- Caps the front end of one stator tooth, so that the coil's wire turns round plastic and not round a steel edge.
- Datum: the stack's end face and the motor axis. Sizes in mm.
- Tooth: 6.6 wide; its tip 8.8 wide, starting 23.6 from the axis; the yoke begins at 32.8 and has a 1.6 hole at 34.2.
- Film 0.2 thick lies on both flanks of the tooth and stands 2.5 out of the stack.
- Coil: 0.75 wire, laid between 25.15 and 32.6 from the axis, 2.9 deep near the tip and 4.3 near the yoke. It must not slip off during winding.
- Rotor: radius 23.15, turning.
- A bearing boss, 24.2 in radius, stands 10 in front of the stack.
- Twelve such teeth form a ring, 30° apart, and each carries this part. The wound ring slides into the frame front end first, past a dowel whose end is 36 from the axis.
- Winding at up to 120 °C, flame-retardant.
- 720,000 a year.

The wire pulls hard on this part and later heats it, so it is moulded in PBT with 30% glass, V0 grade.

The saddle under the coil is as wide as the tooth and 3.7 mm high: 2.5 mm of straight flank for the film's ends, then a 1.2 mm radius for the wire to turn on. It is cored out from below, leaving walls of 1.3 mm that cool evenly.

Two walls hold the coil. At the yoke it rises to 3.7 + 4.3 = 8.0 mm, so that wall is 8.7 mm high. At the tip it rises to 6.6 mm and the wall to 7, which is 3 mm short of the bearing boss. The inner wall starts at 23.7 mm, clear of the rotor.

A 1.5 mm peg in the yoke's hole and two lugs astride the tip, with 0.05 mm play each, locate it until the coil traps it. The walls, foot and lugs have 1 degree of draft.

The model, in FreeCAD:

```python
"""Front insulator. Sits on the tooth's end: a saddle under the coil between two guide walls, which hold the liners' ends.
A peg in the yoke and two lugs astride the tooth's tip locate it."""

import math

import FreeCAD as App
import Part
from FreeCAD import Vector

SIDE = 80
TOOTH_W = 6.6
TIP_W = 8.8
YOKE_AT = 32.8
PEG_AT = 34.2
PEG_D = 1.5
PEG_L = 1.5
LINER_T = 0.2
LINER_LAP = 2.5
SADDLE_R, SADDLE_WALL, GUIDE_H, INNER_GUIDE_H = 1.2, 1.3, 8.7, 7  # insulator: under the coil, and its two walls
SADDLE_H = LINER_LAP + SADDLE_R
GUIDE_T, GUIDE_W, INNER_GUIDE_T, INNER_GUIDE_W = 1.4, 15.6, 1.25, 10.6
INSULATOR_R = 35.8
FOOT_T = 1.2
TIP_PLAY = 0.05
STAKE_HEAD_D = 2.6
COIL_FROM = 25.15
COIL_TO = YOKE_AT - LINER_T
MOULD_DRAFT = 1

X = Vector(1, 0, 0)
Z = Vector(0, 0, 1)


def draft_inset(height):
    return height * math.tan(math.radians(MOULD_DRAFT))


def drafted_box(x, y, length, width, height):
    """Box centred on x, y that stands on z = 0 and narrows upwards."""
    d = draft_inset(height)
    x0, x1 = x - length / 2, x + length / 2
    y0, y1 = y - width / 2, y + width / 2
    # a wedge narrows along its y: turn its z, x, y to x, y, z
    box = Part.makeWedge(y0, 0, x0, x0 + d, y0 + d, y1, height, x1, x1 - d, y1 - d)
    box.rotate(Vector(0, 0, 0), Vector(1, 1, 1), 120)
    return box


def saddle_hollow():
    corner_r = 0.5
    height = SADDLE_H - SADDLE_WALL
    x0, x1 = COIL_FROM + corner_r, COIL_TO - corner_r
    y1 = TOOTH_W / 2 - SADDLE_WALL - corner_r

    def outline(r, z):
        corners = [(x1, y1, 0), (x0, y1, 90), (x0, -y1, 180), (x1, -y1, 270)]
        arcs = [Part.makeCircle(r, Vector(x, y, z), Z, a, a + 90) for x, y, a in corners]
        edges = []
        for arc, following in zip(arcs, arcs[1:] + arcs[:1]):
            edges += [arc, Part.makeLine(arc.Vertexes[-1].Point, following.Vertexes[0].Point)]
        return Part.Wire(edges)

    return Part.makeLoft([outline(corner_r, 0), outline(corner_r - draft_inset(height), height)], True, True)


flap = COIL_FROM - LINER_T
inner, lug = flap - INNER_GUIDE_T / 2, (INNER_GUIDE_W - TIP_W) / 2 - TIP_PLAY

saddle = Part.makeBox(YOKE_AT + GUIDE_T / 2 - inner, TOOTH_W, SADDLE_H, Vector(inner, -TOOTH_W / 2, 0))
top_edges = [
    e for e in saddle.Edges
    if abs(e.CenterOfMass.z - SADDLE_H) < 1e-4 and abs(abs(e.CenterOfMass.y) - TOOTH_W / 2) < 1e-4
]
saddle = saddle.makeFillet(SADDLE_R, top_edges)

foot = drafted_box(YOKE_AT + SIDE / 16, 0, SIDE / 8, GUIDE_W + 0.4, FOOT_T)
rim = Part.makeCone(INSULATOR_R, INSULATOR_R - draft_inset(FOOT_T), FOOT_T)
rim.rotate(Vector(0, 0, 0), Z, 180)  # seam away from the foot
foot = foot.common(rim)

guide = drafted_box(YOKE_AT + GUIDE_T / 2, 0, GUIDE_T, GUIDE_W, GUIDE_H)

stake = Part.makeCone(STAKE_HEAD_D / 2 - 0.05, STAKE_HEAD_D / 2 - 0.2, GUIDE_H, Vector(PEG_AT, 0, 0))
stake.rotate(Vector(PEG_AT, 0, 0), Z, 180)  # seam inside the guide wall
peg = Part.makeCone(PEG_D / 2 - 0.1, PEG_D / 2, PEG_L, Vector(PEG_AT, 0, -PEG_L))

inner_guide = drafted_box(inner, 0, INNER_GUIDE_T, INNER_GUIDE_W, INNER_GUIDE_H)
lugs = []
for side in (-1, 1):
    box = drafted_box(inner, side * (INNER_GUIDE_W - lug) / 2, INNER_GUIDE_T, lug, PEG_L)
    box.rotate(Vector(0, 0, 0), X, 180)  # hangs below z = 0
    lugs.append(box)

insulator = saddle.multiFuse([foot, guide, stake, peg, inner_guide] + lugs).removeSplitter()
insulator = insulator.cut(saddle_hollow()).removeSplitter()

result = insulator
Part.show(result)
```
